Splashing water must stay out of an empty socket when its lid is shut. The socket's mouth is a 59.1 mm circle with a round-ended keyway, 7.4 mm wide, that reaches 35.4 mm from the centre. A ridge follows this outline 1.5 mm outside it. It is 0.8 mm high and 0.2 mm wide at its tip, with flanks of 20°.

The seal lies inside the lid on a flat seat, within a skirt 3.9 mm outside the outline. With the lid shut, the ridge's tip stops 1.5 mm from that seat. The lid's spring gives 160 N·mm about a hinge 45 mm above the mouth's centre, and friction takes some of it. The seal has to stay on the lid when it opens, outdoors, for years. 100,000 a year.

The spring is weak, so the seal must be soft: closed-cell EPDM foam, which also stands weather. It is die cut from self-adhesive sheet, flat, and sticks to the lid.

At 2 mm thick, the ridge sinks in by 2 − 1.5 = 0.5 mm, a quarter. Foam of grade 2A1 to ASTM D1056 needs up to 35 kPa for that when pressed all over, which is a modulus of 0.035 / 0.25 = 0.14 N/mm². A narrow ridge also presses the foam beside it. If the load spreads from the ridge's mean width of 0.4 mm to 2.4 mm at the seat, each millimetre of ridge takes 0.14 × 0.5 / ln(2.4 / 0.4) = 0.039 N. Over a length of 203 mm this makes 7.9 N, or about 360 N·mm at the hinge. The spring's 160 N·mm can't give that, and the lid would stop short of shut. So the sheet must be softer than this grade allows for: at most 14 kPa at a quarter, which takes 3.2 N, or about 140 N·mm. The spring covers that with little to spare, so closing is to be tested.

The ring follows the mouth, keyway included, from 0.2 mm inside the outline to 3.7 mm outside. Its 3.9 mm width leaves foam on both sides of the ridge if the lid sits a little off centre.

The model, in FreeCAD:

```python
"""Lid seal."""

import FreeCAD as App
import Part
from FreeCAD import Vector

BORE_R = 29.55
KEY_R, KEY_AT = 3.7, 31.7
SEAL = (-0.2, 3.7)
SEAL_T = 2


def mouth(off):
    """The outline of bore and keyway, grown by off, SEAL_T thick."""
    r = KEY_R + off
    bore = Part.makeCylinder(BORE_R + off, SEAL_T)
    end = Part.Arc(Vector(-r, -KEY_AT, 0), Vector(0, -KEY_AT - r, 0), Vector(r, -KEY_AT, 0))
    sides = Part.makePolygon([
        Vector(r, -KEY_AT, 0),
        Vector(r, 0, 0),
        Vector(-r, 0, 0),
        Vector(-r, -KEY_AT, 0),
    ])
    outline = Part.Wire([end.toShape()] + sides.Edges)
    keyway = Part.Face(outline).extrude(Vector(0, 0, SEAL_T))
    return bore.fuse(keyway).removeSplitter()


seal = mouth(SEAL[1]).cut(mouth(SEAL[0]))

result = seal
Part.show(result)
```
